Plasma torches come with barrels of 35 or 38 mm. The machine's two torch clamps are bored 38 mm, and this part lets them hold the thinner barrel.

- Clamp: a ring 12 mm thick, slit on one side and closed by a pinch screw.
- Barrel: 35 mm, smooth, with a maker's tolerance of a few tenths. It must not be marked.
- The torch weighs up to 3 kg and is pushed upward whenever its nozzle touches the plate.
- The part must stay in the clamp while torches are changed from above.
- The lower clamp is 91 mm above the nozzle's tip.
- 120 a year.

1.5 mm is all the room between barrel and clamp, and the sleeve's wall has to pass on the clamp's squeeze. A closed ring would resist that, so the sleeve has one 4 mm slit. Closing it only makes the sleeve smaller, and the clamp's bore keeps the sleeve from opening, so with a 35 mm bore a barrel 0.3 mm over size would not go in. The bore is therefore 35.4 mm, which leaves that barrel 0.1 mm. The wall is then 1.3 mm, and the sleeve can close by 1.3 mm on the diameter, where a barrel 0.3 mm under size needs 0.7 mm; a 2 mm slit would give only 0.6 mm.

Acetal is soft enough not to mark the barrel and springs open again when the screw is loosened. It would not stand the arc's heat, but with its lowest edge 89 mm above the tip I accept it, to be watched in use.

The body fills the clamp's 12 mm. A 42 mm flange, 2 mm thick, rests on top, so a torch put in from above cannot push the sleeve through. The flange alone would not hold it down, and a torch drawn out upward could take the sleeve along. So it has a lip under the clamp, 39 mm across and 1.5 mm high, starting 12.2 mm below the flange and carrying the chamfer. Squeezing the 4 mm slit by 3.1 mm lets the lip through the clamp; with a barrel inside, even one 0.3 mm under size, the slit closes by no more than 2.2 mm. The block behind the upper clamp stands 20 mm from the torch's axis, so the lip clears it by 0.5 mm. A 0.5 mm chamfer leads it into the bore.

It is turned from rod, parted off and slit on the mill. A mould would not pay at 120 a year.

The model, in build123d:

```python
"""Clamp sleeve. Takes a 35 mm machine torch; a 38 mm barrel goes in without it."""

from build123d import *

LEAD_IN = 0.5
CLAMP_T = 12
CLAMP_BORE = 38
SLEEVE_FLANGE, SLEEVE_FLANGE_T, SLEEVE_SLIT = 42, 2, 4
SLEEVE_LIP, SLEEVE_LIP_H, SLEEVE_PLAY = 39, 1.5, 0.2  # the lip keeps the sleeve in the clamp when a torch is drawn out
TORCH_D, BARREL_PLAY = 35, 0.4  # lets in barrels a few tenths over size


def outline(points, radius=0):
    with BuildSketch() as shape:
        with BuildLine():
            Polyline(*points, close=True)
        make_face()
        if radius:
            fillet(shape.vertices(), radius)
    return shape.sketch


def turned(points):
    """A solid of revolution about z through (radius, z) points."""
    with BuildPart() as part:
        revolve(Plane.XZ * outline(points), Axis.Z)
    return part.part


bore, seat, top = (TORCH_D + BARREL_PLAY) / 2, CLAMP_BORE / 2, CLAMP_T + SLEEVE_FLANGE_T
lip, low = SLEEVE_LIP / 2, -SLEEVE_PLAY - SLEEVE_LIP_H  # the clamp's underside is z = 0
with BuildPart() as part:
    add(turned([(bore, low), (lip - LEAD_IN, low), (lip, low + LEAD_IN), (lip, -SLEEVE_PLAY), (seat, -SLEEVE_PLAY), (seat, CLAMP_T), (SLEEVE_FLANGE / 2, CLAMP_T), (SLEEVE_FLANGE / 2, top), (bore, top)]))
    with Locations((0, 0, low)):
        Box(SLEEVE_SLIT, SLEEVE_FLANGE, top - low, align=(Align.CENTER, Align.MAX, Align.MIN), mode=Mode.SUBTRACT)

result = part.part
```
